This case holds a toy's motor and four-stage gearing, 50,000 a year. Datum: output axis and the motor's front face; depths run away from the motor.

The motor is 20.1 across, 15.1 over two flats, with a 6.1 boss, at 50.4 forward, 15.5 up. It must not turn or work loose.

Three fixed 2 mm steel pins carry gears:
- 37.5 forward, 12.5 up: pin from 0.9, gear from 2.45
- 24.2 forward, 12.5 up: pin from 0.9, gear from 4.15
- 11.7 forward, 8.2 up: pin from 2.1, gear from 5.85

The output shaft's 3 mm journal starts at 1.8; its gear starts at 8.95. A lid closes at 14.1 and holds the pins' far ends.

Room: 63.7 forward, 12.9 back, 26.4 up and 13 down, but from 5 forward the floor slopes up, to only 1 down at 22.7 forward and beyond. Toward the back the roof curves down, to 21 up at 12.9 back, and the floor curves up, to 12 down there. The housing wall behind has a 7.15 hole on the output axis. It also opens for the motor, 1.8 clear all round, into a sleeve whose end stands 0.3 behind the motor. The output mesh carries 25.5 N, with the motor held to 0.51 A by its driver.

All the gear axes belong in one moulding, so that a single core sets their centres. The case is ABS, with a 1.4 mm floor and 1.3 mm walls.

The motor enters a socket 7 mm deep. Six thin ribs grip its can with 0.04 mm of interference, which takes less force than a full press and allows for scatter. The flats stop it turning, and a 6.2 mm hole centres its boss.

The pins are pressed into blind bosses that end 0.1 short of each gear. Two of them narrow to a 3.9 mm collar where the next wheel sweeps past. The pin nearest the motor has only about 1.2 mm of grip, because its gear sits so low; the lid must steady it.

The output journal runs in a 3.2 mm bore about 7 mm long. A hollow spigot behind it, 7 across, locates the case in the housing's hole. Two bosses take the lid's screws.

The part in CadQuery (millimetres):

```python
"""Left gear case, drawn in its place in the vehicle: x runs away from the motor, -y is forward and z is up.
The brief's datum lies at x = 32.8 (the motor's front face), y = 61.1, z = 31 (the output axis)."""

import math
import cadquery as cq

WALL, INSIDE_R = 1.6, 0.6
CORNER_R = WALL / 2
ROOT_R = WALL / 4
DRAFT = 1
FINE_DRAFT = 0.5
PLAY, CRUSH = 0.2, 0.04  # a running fit; what a pressed part takes from its seat
PILOT = 2.1
BOSS = 5.4
WHEEL_R = 27
TRACK_CROWN = 4
TRACK_NEUTRAL = 1.3
LUGS = 19
RIBS = 4
PITCH_R = WHEEL_R + TRACK_NEUTRAL  # the vehicle runs on tracks, whose length sets its wheelbase and so the output axis; a track keeps its length at this radius as it bends
LUG_PITCH = math.pi * PITCH_R / RIBS  # between the lugs inside the track, two to each rib of a wheel
WHEELBASE = LUGS * LUG_PITCH / 2 - math.pi * PITCH_R
AXLE_Y, AXLE_Z = WHEELBASE / 2, WHEEL_R + TRACK_CROWN
CENTRES = (14.3, 13.25, 13.25, 13.25)
GEAR_FACES = (5, 2.8, 1.4, 1.4)
TRAIN_ANGLES = (145, 161, 180, 167)
TRAIN = [(AXLE_Y, AXLE_Z)]
for centres, angle in zip(CENTRES, TRAIN_ANGLES):
    TRAIN.append((TRAIN[-1][0] + centres * math.cos(math.radians(angle)), TRAIN[-1][1] + centres * math.sin(math.radians(angle))))
MOTOR_Y, MOTOR_Z = TRAIN[-1]
MOTOR_D = 20.1
MOTOR_FLATS = 15.1
MOTOR_BOSS = 6.1
SOCKET_L = 7
CASE_X, CASE_WALL, LID_X, GEAR_GAP, END_PLAY = 32.8, 1.4, 46.9, 0.3, 0.15
GEAR_X = [LID_X - END_PLAY - sum(GEAR_FACES[:k + 1]) - k * GEAR_GAP for k in range(4)]
PIN_SEAT = 1.97
PIN_X = (34.9, 33.7, 33.7)
PIN_BOSS, PIN_COLLAR = 5.4, 3.9
SHAFT_X = 34.6
SHAFT_JOURNAL = 3
CASE_SPIGOT = 7
CASE = [(-2, 30.4, 8), (38.6, 30.4, 2), (56.4, 18.4, 12.6), (73.7, 18.4, 12.6), (73.7, 56.6, 14), (-2, 56.6, 6)]
CASE_SCREWS, CASE_BOSS_X = [(63.2, 47.3), (6.5, 38)], 44.5
POD_X = (31.2, 39, 50)  # the housing's inner face, seam and outer face


def outline(corners):
    """A sketch through corners (y, z, radius), for the ZY plane."""
    points = [(z, y) for y, z, _ in corners]
    sketch = cq.Sketch().polygon(points + points[:1])
    for y, z, radius in corners:
        sketch = sketch.reset().vertices(cq.selectors.NearestToPointSelector((z, y, 0))).fillet(radius)
    return sketch.reset()


def slope(degrees):
    return math.tan(math.radians(degrees))


def posts(spots, diameter, start, end, draft=0):
    """Round bosses or holes of this diameter at start, narrowing by the draft toward end."""
    height, way = abs(end - start), cq.Vector(math.copysign(1, end - start), 0, 0)
    solids = []
    for y, z in spots:
        seat = cq.Vector(start, y, z)
        if draft:
            solids.append(cq.Solid.makeCone(diameter / 2, diameter / 2 - height * slope(draft), height, seat, way))
        else:
            solids.append(cq.Solid.makeCylinder(diameter / 2, height, seat, way))
    return cq.Workplane("XY").newObject(solids)


def turned(spot, corners):
    """A revolve of corners (x, radius) about the line along x through this spot."""
    return cq.Workplane("XY", origin=(0, *spot)).polyline(corners).close().revolve(360, (0, 0), (1, 0))


def pilot(spot, mouth, floor):
    """A hole for a self-tapping screw, with a lead-in."""
    end_r = PILOT / 2 - (mouth - floor) * slope(FINE_DRAFT)
    return turned(spot, [(mouth, 0), (mouth, PILOT / 2 + 0.35), (mouth - 0.5, PILOT / 2), (floor, end_r), (floor, 0)])


def motor_prism(grow, start, end, draft=0):
    """The motor's outline, a circle with two flats, grown all round and extruded along x."""
    near = MOTOR_FLATS / 2 + grow
    far = near - abs(end - start) * slope(draft)
    flats = (
        cq.Workplane("XZ", origin=(0, MOTOR_Y, MOTOR_Z))
        .polyline([(start, -near), (start, near), (end, far), (end, -far)])
        .close()
        .extrude(MOTOR_D, both=True)
    )
    return flats.intersect(posts([TRAIN[-1]], MOTOR_D + 2 * grow, start, end, draft))


def socket_side(size):
    """The socket's side in section, so far from its axis at the case: the foot's edge, middle and top, then the mouth."""
    reach = ROOT_R / slope((90 + DRAFT) / 2)
    return [
        (CASE_X, size + reach),
        (CASE_X - 0.3 * reach, size + 0.3 * reach * (1 - slope(DRAFT))),
        (CASE_X - reach, size - reach * slope(DRAFT)),
        (CASE_X - SOCKET_L, size - SOCKET_L * slope(DRAFT)),
    ]


def motor_socket():
    """The outside of the motor's socket, with a rounded foot where it stands on the case."""
    section = cq.Workplane("XZ", origin=(0, MOTOR_Y, MOTOR_Z))
    edge, middle, top, mouth = socket_side(MOTOR_FLATS / 2 + 1.4)
    flats = (
        section.moveTo(edge[0], -edge[1])
        .lineTo(*edge)
        .threePointArc(middle, top)
        .lineTo(*mouth)
        .lineTo(mouth[0], -mouth[1])
        .lineTo(top[0], -top[1])
        .threePointArc((middle[0], -middle[1]), (edge[0], -edge[1]))
        .close()
        .extrude(MOTOR_D, both=True)
    )
    edge, middle, top, mouth = socket_side(MOTOR_D / 2 + 1.4)
    barrel = (
        cq.Workplane("XZ", origin=(0, MOTOR_Y, MOTOR_Z))
        .moveTo(CASE_X, 0)
        .lineTo(*edge)
        .threePointArc(middle, top)
        .lineTo(*mouth)
        .lineTo(mouth[0], 0)
        .close()
        .revolve(360, (0, 0), (1, 0))
    )
    return flats.intersect(barrel)


def led_in(spot, diameter, mouth, floor, lead=0.3, draft=0):
    """A round hole along x, chamfered at its mouth."""
    end_r = diameter / 2 - (mouth - lead - floor) * slope(draft)
    return turned(spot, [(mouth, 0), (mouth, diameter / 2 + lead), (mouth - lead, diameter / 2), (floor, end_r), (floor, 0)])


def motor_ribs():
    """Six ribs in the socket, on which the motor's can is pressed."""
    mouth, ramp = CASE_X - SOCKET_L, CASE_X - SOCKET_L + 2.5
    bars = (
        cq.Workplane("ZY", origin=(CASE_X, MOTOR_Y, MOTOR_Z))
        .rect(1.2, 30)
        .extrude(SOCKET_L, taper=FINE_DRAFT)
        .pushPoints([(0, 4), (0, -4)])
        .rect(30, 1.2)
        .extrude(SOCKET_L, taper=FINE_DRAFT)
    )
    ring = (
        motor_prism(1, CASE_X, mouth + 0.3)
        .cut(motor_prism(-CRUSH / 2, CASE_X, ramp))
        .cut(motor_prism(-CRUSH / 2, ramp, mouth, -8))
    )
    return ring.intersect(bars)


def make_left_gear_case():
    floor = CASE_X + CASE_WALL
    case = cq.Workplane("ZY", origin=(LID_X, 0, 0)).placeSketch(outline(CASE)).extrude(LID_X - CASE_X, taper=DRAFT)

    # the room inside: drafted from its rim, and rounded at its floor
    room = (
        case.faces(">X").wires().toPending()
        .offset2D(-1.3)
        .extrude(LID_X - floor, combine=False, taper=DRAFT)
        .faces("<X").edges().fillet(INSIDE_R)
    )
    case = case.cut(room)

    # the motor's socket
    case = case.union(motor_socket())
    case = case.cut(motor_prism(0.1, CASE_X, CASE_X - SOCKET_L, -DRAFT).edges("not <X").fillet(CORNER_R))
    case = case.union(motor_ribs())
    case = case.cut(posts(TRAIN[4:], MOTOR_BOSS + 0.1, CASE_X, floor))  # centres the motor by its boss

    for spot, x, wheel_x, pin_x in zip(TRAIN[1:4], GEAR_X[1:], [*GEAR_X[2:], GEAR_X[3] + PLAY], PIN_X):  # the next wheel sweeps past each collar
        case = (
            case.union(posts([spot], PIN_BOSS, wheel_x - GEAR_GAP, floor, -FINE_DRAFT))
            .union(posts([spot], PIN_COLLAR, x - 0.1, floor, -FINE_DRAFT))
            .cut(led_in(spot, PIN_SEAT, x - 0.1, pin_x, 0.1))
        )

    thrust = GEAR_X[0] - 0.1
    case = case.union(posts(TRAIN[:1], 5.6, thrust, floor, -FINE_DRAFT))
    case = case.cut(led_in(TRAIN[0], SHAFT_JOURNAL + PLAY, thrust, SHAFT_X - PLAY, draft=FINE_DRAFT))
    case = case.union(posts(TRAIN[:1], CASE_SPIGOT, CASE_X, POD_X[0] + 0.1, DRAFT))  # holds the shaft's inner end in the housing
    case = case.cut(posts(TRAIN[:1], CASE_SPIGOT - 2.4, POD_X[0], CASE_X, DRAFT))

    case = case.union(posts(CASE_SCREWS, BOSS, CASE_BOSS_X, floor, -FINE_DRAFT))
    # the roots of all the bosses on the floor
    case = (
        case.edges("%CIRCLE")
        .filter(lambda edge: abs(edge.Center().x - floor) < 0.01 and edge.radius() < MOTOR_BOSS / 2)
        .fillet(ROOT_R)
    )
    for spot in CASE_SCREWS:
        case = case.cut(pilot(spot, CASE_BOSS_X, floor + 0.4))
    return case


result = make_left_gear_case()
```
